This part carries the outer band of an AGV's bumper and links it to its springs. Zero: the sill's front face, the centreline and the floor; d is forward, x sideways.

- Band: 27 to 39 mm high. Inside, its front is at d 128. Front and sides would meet at x ±324.3, rounded to R38; the sides lean in to ±309.7 at d 45.
- Two sprung pins with M6 ends seat at d 55, x ±150, height 56.
- Two buffers, 40 mm across with M8 studs, seat at d 55, x ±195, height 52. Each pushes 1 kN at full stroke.
- Inductive switches at x ±110, height 54, look back at steel at d 58.
- After 26 mm of travel it must stop solidly on the sill, 30 to 70 mm high.
- The body's end wall, d 98 to 100, reaches down to 41 mm. Switch holders cross at 70 mm.

120 a year.

The band lies low and the pins sit higher, behind the body's wall, so the part needs a flat plate with an upright flange. One 3 mm S235 blank gives both: laser-cut, folded once, then welded to the band.

The plate lies 36 to 39 mm high, level with the band's top edge and 2 mm under the body's wall. Its outline follows the inside of the band. The flange is 440 mm wide and rises to 68 mm, 2 mm under the switch holders. Its back face at d 55 seats pins and buffers, and its front face at d 58 is the switches' target. A buffer's 1 kN acts 14.5 mm above the plate's middle. The flange ends 25 mm outboard of the buffer's middle, so only about 60 mm of it shares that, and its foot sees about 161 MPa. DC01 may yield from 140 MPa, and a flange of it could take a set at full stroke. So the blank is S235, which yields at 235 MPa and still folds to the 3 mm inner radius.

Two horns, 60 mm wide, reach back to d 26 and meet the sill after 26 mm. A 20 mm gap separates each from the flange. The pins' holes are 6.6 mm. The buffers' 9 mm holes lie close to the fold, so they are drilled after it.

The part in FreeCAD (millimetres):

```python
"""Bumper plate, of 3 mm S235. Zero is the vehicle's middle, on the floor, and the nose points to -y: the brief's d is -y - 1060."""

import math
import FreeCAD as App
import Part
from FreeCAD import Vector

LENGTH = 2320
CORNER = 40
SKIN = 2  # sheet of the body and the band; this plate has BUMPER_T, also as its inner bend radius
NOSE = -LENGTH / 2
CLEAR = {3: 3.4, 4: 4.5, 5: 5.5, 6: 6.6, 8: 9, 10: 11, 12: 13.5}  # ISO 273 clearance holes
BUMPER_Z = (27, 39)
BUMPER_PROUD = 30
BUMPER_W = 638
BUMPER_BACK = 47
BUMPER_TAPER, BUMPER_LAP = 10, 8  # the wings turn in and end inside the side walls, so that they can't butt on them however the bumper floats or swings
BUMPER_TRAVEL, BUMPER_WING, BUMPER_T, BUMPER_FLANGE_W, BUMPER_FLANGE_Z = 26, NOSE + 25, 3, 440, 68
BUFFER_X = 195
BUFFER_Z = 52
HORN_W, HORN_X = 60, 270  # two horns of the plate end the stroke on the sill, while the bumper is still proud of the shell
BUMPER_PIN_X = 150
BUMPER_PIN_Z = 56
BUMPER_PIN_L = 100
PIN_PLATE = (36, 26, 5)
TUBE = 40
SILL_Y = 1040
BUMPER_FLANGE_Y = -SILL_Y + TUBE / 2 + PIN_PLATE[2] - BUMPER_PIN_L

BUMPER_R, BUMPER_FRONT, BUMPER_END = CORNER - SKIN, NOSE - BUMPER_PROUD + SKIN, NOSE + BUMPER_BACK + BUMPER_LAP  # inside the strip
BUMPER_X = BUMPER_W / 2 - CORNER + BUMPER_R * math.tan(math.radians(90 + BUMPER_TAPER) / 2)
BUMPER_END_X = BUMPER_X - (BUMPER_END - BUMPER_FRONT) * math.tan(math.radians(BUMPER_TAPER))
BUMPER_PATH = [(BUMPER_END_X, BUMPER_END), (BUMPER_X, BUMPER_FRONT), (-BUMPER_X, BUMPER_FRONT), (-BUMPER_END_X, BUMPER_END)]

z, horn_end = BUMPER_Z[1] - BUMPER_T, -SILL_Y - TUBE / 2 - BUMPER_TRAVEL

# plate with rounded front corners, cut back between the horns
outline = Part.makePolygon([Vector(x, y, z) for x, y in BUMPER_PATH + BUMPER_PATH[:1]])
plate = Part.Face(outline).extrude(Vector(0, 0, BUMPER_T))
corners = [e for e in plate.Edges if e.Length < BUMPER_T + 0.01 and e.CenterOfMass.y < BUMPER_FRONT + 0.01]
plate = plate.makeFillet(BUMPER_R, corners)
gap = 2 * HORN_X - HORN_W
plate = plate.cut(Part.makeBox(gap, horn_end - BUMPER_WING, BUMPER_T, Vector(-gap / 2, BUMPER_WING, z)))

# horns, rounded at their tips
horns = []
for x in (-HORN_X, HORN_X):
    horn = Part.makeBox(HORN_W, horn_end - NOSE, BUMPER_T, Vector(x - HORN_W / 2, NOSE, z))
    tips = [e for e in horn.Edges if e.Length < BUMPER_T + 0.01 and e.CenterOfMass.y > horn_end - 0.01]
    horns.append(horn.makeFillet(BUMPER_T, tips))

# flange, bent up from the plate
x = -BUMPER_FLANGE_W / 2
bend_y, bend_z = BUMPER_FLANGE_Y - 2 * BUMPER_T, z + 2 * BUMPER_T
inner, outer = BUMPER_T, 2 * BUMPER_T
c = math.sqrt(0.5)
p1 = Vector(x, NOSE, z)
p2 = Vector(x, bend_y, z)
p3 = Vector(x, BUMPER_FLANGE_Y, bend_z)
p4 = Vector(x, BUMPER_FLANGE_Y, BUMPER_FLANGE_Z)
p5 = Vector(x, BUMPER_FLANGE_Y - BUMPER_T, BUMPER_FLANGE_Z)
p6 = Vector(x, BUMPER_FLANGE_Y - BUMPER_T, bend_z)
p7 = Vector(x, bend_y, z + BUMPER_T)
p8 = Vector(x, NOSE, z + BUMPER_T)
section = Part.Wire([
    Part.LineSegment(p1, p2).toShape(),
    Part.Arc(p2, Vector(x, bend_y + outer * c, bend_z - outer * c), p3).toShape(),
    Part.LineSegment(p3, p4).toShape(),
    Part.LineSegment(p4, p5).toShape(),
    Part.LineSegment(p5, p6).toShape(),
    Part.Arc(p6, Vector(x, bend_y + inner * c, bend_z - inner * c), p7).toShape(),
    Part.LineSegment(p7, p8).toShape(),
    Part.LineSegment(p8, p1).toShape(),
])
flange = Part.Face(section).extrude(Vector(BUMPER_FLANGE_W, 0, 0))

plate = plate.multiFuse(horns + [flange]).removeSplitter()

# holes for the pins and the buffers
for hole_x, hole_z, diameter in (
    (-BUMPER_PIN_X, BUMPER_PIN_Z, CLEAR[6]),
    (BUMPER_PIN_X, BUMPER_PIN_Z, CLEAR[6]),
    (-BUFFER_X, BUFFER_Z, CLEAR[8]),
    (BUFFER_X, BUFFER_Z, CLEAR[8]),
):
    start = Vector(hole_x, BUMPER_FLANGE_Y + 1, hole_z)
    plate = plate.cut(Part.makeCylinder(diameter / 2, BUMPER_T + 2, start, Vector(0, -1, 0)))

result = plate
Part.show(result)
```
